- Drives a wheel of 72 teeth, module 2, 20°, at a quarter of its own speed. The axes lie 90 mm apart.
- Sits on a gearbox shaft of 16 mm with a 5 mm key, whose top is 10 mm from the axis.
- The shaft is 23 mm long from its 20 mm shoulder and has an M5 thread in its end, for a screw and a washer 24 mm across.
- The wheel's teeth lie from 2 to 24 mm from that shoulder.
- Torque 25 N m rated, 50 N m peak, both ways, to 64 rpm.
- Greased and enclosed. It should outlast several years of hire.
- 80 needed each year.

A quarter of 72 is 18 teeth, on a 36 mm pitch circle. The peak force is 50/0.018 = 2,780 N, and over the wheel's 22 mm the tooth roots see about 2,780/(22 × 2 × 0.31) = 204 MPa. Each tooth also meets the wheel four times as often as a wheel tooth does. Hardened 42CrMo4 suits both.

The length is 24 mm. That covers the whole width of the wheel, and it is 1 mm more than the shaft, so the end washer presses on the gear and not on the shaft.

The keyway reaches 10.3 mm from the axis and the tooth roots lie at 15.5, which leaves 5.2 mm of steel over the key, more than two modules.

The blank is turned and bored in one chucking, then hobbed on its bore. The keyway is broached, the piece hardened and the bore ground to the shaft. Both ends of the bore are chamfered.

CAD program (build123d, mm):

```python
"""Pinion."""

import math
from build123d import *

LEAD_IN = 0.5  # chamfer at each end of the bore
MODULE = 2
PINION_TEETH = 18
BACKLASH = 0.08
PINION_W = 24
PINION_KEY = 5
REDUCER_SHAFT = 16
PZ = (0, 0, 1)
NZ = (0, 0, -1)
BASE = (Align.CENTER, Align.CENTER, Align.MIN)
CUT = Mode.SUBTRACT


def aim(spot, way):
    """A frame at spot whose z points along way."""
    return Location(Plane(spot, z_dir=way))


def both(width):
    return (-width / 2, width / 2)


def slab(us, vs, ws, mode=Mode.ADD):
    """A block between two values on each axis."""
    with Locations((us[0], vs[0], ws[0])):
        Box(us[1] - us[0], vs[1] - vs[0], ws[1] - ws[0], align=Align.MIN, mode=mode)


def bore(spots, way, d, depth, mode=CUT):
    with Locations(*[aim(spot, way) for spot in spots]):
        Cylinder(d / 2, depth, align=BASE, mode=mode)


def seat(spots, way, d, depth):
    """A fitted bore with its lead-in."""
    bore(spots, way, d, depth)
    with Locations(*[aim(spot, way) for spot in spots]):
        Cone(d / 2 + LEAD_IN, d / 2, LEAD_IN, align=BASE, mode=CUT)


def gear_outline(teeth):
    """Involute teeth of 20 degrees, the first on x."""
    pressure, pitch_r = math.radians(20), MODULE * teeth / 2
    base_r, root_r, tip_r = pitch_r * math.cos(pressure), pitch_r - 1.25 * MODULE, pitch_r + MODULE

    def flank(r, tooth, side):
        roll = math.acos(min(base_r / r, 1))
        half = (math.pi * MODULE / 2 - BACKLASH) / (2 * pitch_r) + math.tan(pressure) - pressure - math.tan(roll) + roll
        return Vector(r, 0).rotate(Axis.Z, 360 * tooth / teeth + side * math.degrees(half))

    foot_r = max(base_r, root_r)
    with BuildSketch() as outline:
        with BuildLine():
            for k in range(teeth):
                for side in (-1, 1):
                    ThreePointArc(*[flank(r, k, side) for r in (foot_r, (foot_r + tip_r) / 2, tip_r)])
                    if root_r < foot_r:
                        Line(flank(root_r, k, side), flank(foot_r, k, side))
                Line(flank(tip_r, k, -1), flank(tip_r, k, 1))
                Line(flank(root_r, k, 1), flank(root_r, k + 1, -1))
        make_face()
    return outline.sketch


ORIGIN = [(0, 0, 0)]
PINION_KEYWAY = REDUCER_SHAFT / 2 + 2.3

with BuildPart() as pinion:
    extrude(gear_outline(PINION_TEETH), PINION_W)
    seat(ORIGIN, PZ, REDUCER_SHAFT, PINION_W)
    seat([(0, 0, PINION_W)], NZ, REDUCER_SHAFT, PINION_W)
    slab((0, PINION_KEYWAY), both(PINION_KEY), (0, PINION_W), CUT)

result = pinion.part
```
